Children will poke at the screen of this toy controller, and a clear shield has to take the finger before the display's glass does. Its seat is a recess 47.9 x 36.4 mm and 1 mm deep, round an opening of 45.9 x 34.4 mm, with the glass 0.4 mm below the seat and backed by foam. A flat cover lies on top, level with the recess's upper edge, and its 36 x 29.5 mm window is centred 1.25 mm to the left of the seat's centre; we need 20,000 shields a year.

Polycarbonate does not shatter under a knock, and smoked sheet makes the screen look dark when it is off. At 1 mm it fills the recess and meets the cover, to which it is stuck.

The blank is 47.6 x 36.1 mm, with 0.15 mm of play all round, and rests about 0.85 mm wide on the seat. Round the window it leaves at least 3.3 mm for adhesive. The outline is a plain rectangle with 0.5 mm corners, so a simple die cuts it.

The gap is the weak point. As a plate supported at its edges, without the cover's help, the sheet bends 0.16 x 5 N x 34.4² / (2,300 MPa x 1³) = 0.41 mm under 5 N at its middle. A harder poke can therefore reach the glass, which then leans on its foam. A thicker lens would stand above the recess and lift the cover.

CAD program (build123d, mm):

```python
"""Lens."""

from build123d import *

MAIN_SLIDE = 1.7  # the main board slides this far to put its sockets into their windows
DISPLAY_W = 43.8
DISPLAY_L = 34
POCKET_PLAY = 0.2
LEDGE_W = 1
POCKET_W = DISPLAY_W + MAIN_SLIDE + 2 * POCKET_PLAY
POCKET_L = DISPLAY_L + 2 * POCKET_PLAY
LENS_T, LENS_PLAY = 1, 0.15
DIE_CUT_R = 0.5
LENS = (POCKET_W + 2 * (LEDGE_W - LENS_PLAY), POCKET_L + 2 * (LEDGE_W - LENS_PLAY), LENS_T)


def die_cut(length, width, thickness):
    with BuildPart() as flat:
        with BuildSketch():
            RectangleRounded(length, width, DIE_CUT_R)
        extrude(amount=thickness)
    return flat.part


result = die_cut(*LENS)
```
